When a fault current flows, a small solenoid has to trip the breaker without any other supply. This is its moving core. Zero is the outer face of the solenoid's front wall, and depth counts inwards.

It slides in a brass tube of 12 bore and travels 6.5 inwards. Its inner end is at 27 at rest, and meets a fixed iron core whose shape may be matched to it. A steel push rod, 4.03 across and with a 0.8 chamfer, must be fixed in that end over about 10 mm. A return spring, 5.5 outside and 4.7 inside, presses on the end round the rod. The front end must still stand out of the wall when pulled in, so that one can see it.

The coil gives 1,900 ampere-turns, and at least 15 N are needed from half the stroke on. Indoors, 3,600 a year.

Pull at a distance is the problem: a flat end would face a gap of 6.5 mm. I give the end a cone, 4 high, narrowing from 11 to 7, for a core hollowed to match. At rest the tip's edge is then only 3.2 mm from the core's rim, so the pull starts earlier. After 1.5 mm of travel the flanks begin to face each other, with a gap of 2.2 mm square to them. The flat 7 mm tip carries the spring.

The body is 11.9 across, 0.1 less than the tube, and the whole piece is 34 long. It stands 7 out at rest and 0.5 when pulled in. Its front edge is chamfered.

The rod is pressed into a 4 mm hole. The last 0.6 of its 10 mm depth narrows to 3.7. The rod's chamfered end passes this step and comes home on the hole's floor.

Low-carbon C10C carries the flux well and keeps little magnetism, so the plunger lets go again. It is turned from bar in one piece, and a thin nickel coat stops rust without filling the play.

The part in build123d (millimetres):

```python
"""Overcurrent plunger."""

from typing import NamedTuple
from build123d import *

RUN = 0.05
FLOAT = 0.2


class Solenoid(NamedTuple):
    """Its yoke is a length of box tube. z runs from the wall that the plunger stands out of; the foot looks toward +y."""
    width: float
    depth: float
    wall: float
    bore: float
    cone: float
    stroke: float
    screws: list

    @property
    def winding_d(self):
        return self.depth - 2 * (self.wall + WINDING_GAP)

    @property
    def bobbin_l(self):
        return COIL_L - 2 * self.wall - FLOAT

    @property
    def outlet(self):
        return Vector(self.width / 2 - 4, self.wall + 3 - self.depth / 2)


SMALL = Solenoid(width=32, depth=30, wall=2.5, bore=12, cone=4, stroke=6.5, screws=[(11, 25), (11, 43)])  # overcurrent releases and blocking magnet
COIL_L = 50
PLUNGER_OUT = 7
TIP_Z = 27
TIP_D = 7
PUSH_D = 4
PUSH_GRIP = 10
WINDING_GAP = 1  # from the wire to the earthed yoke, with three turns of polyester tape, 5 kV each, in it


def outline(points):
    """A polygon; a third number rounds that corner."""
    spots = [p if isinstance(p, Vector) else Vector(p[0], p[1]) for p in points]
    turning = sum(a.cross(b).Z for a, b in zip(spots, spots[1:] + spots[:1]))
    with BuildSketch() as sketch:
        Polygon(*(spots if turning > 0 else spots[::-1]), align=None)
        for point, spot in zip(points, spots):
            if not isinstance(point, Vector) and len(point) == 3:
                fillet(sketch.vertices().sort_by_distance(spot)[0], point[2])
    return sketch.sketch


def turned(start, *steps, bore=0, edge=0.3, lead_in=0):
    """The half section of a turned piece along z: from start, each step is (diameter, up to z). edge and lead_in chamfer its ends, outside and in the bore."""
    points, z = [], start
    for diameter, end in steps:
        points += [(diameter / 2, z), (diameter / 2, end)]
        z = end
    if edge:
        first, last = points[0][0], points[-1][0]
        points = [(first - edge, start), (first, start + edge), *points[1:-1], (last, z - edge), (last - edge, z)]
    if lead_in:
        points = [(bore / 2 + lead_in, start), *points, (bore / 2 + lead_in, z)]
    return Plane.XZ * outline([(bore / 2, start + lead_in), *points, (bore / 2, z - lead_in)])


CUT = Mode.SUBTRACT


def armature(size, start, *steps):
    """A solenoid's plunger; from start, steps lead up to its body. The rod is pressed home in its tip."""
    shoulder = TIP_Z - size.cone
    with BuildPart() as part:
        revolve(turned(start, *steps, (size.bore - 2 * RUN, shoulder), edge=0), Axis.Z)
        chamfer(part.edges().sort_by(Axis.Z)[0], 0.5)
        revolve(Plane.XZ * outline([(0, shoulder), (size.bore / 2 - 0.5, shoulder), (TIP_D / 2, TIP_Z), (0, TIP_Z)]), Axis.Z)
        revolve(turned(TIP_Z - PUSH_GRIP, (PUSH_D - 0.3, TIP_Z - PUSH_GRIP + 0.6), (PUSH_D, TIP_Z), edge=0), Axis.Z, mode=CUT)
    return part.part


result = armature(SMALL, -PLUNGER_OUT)
```
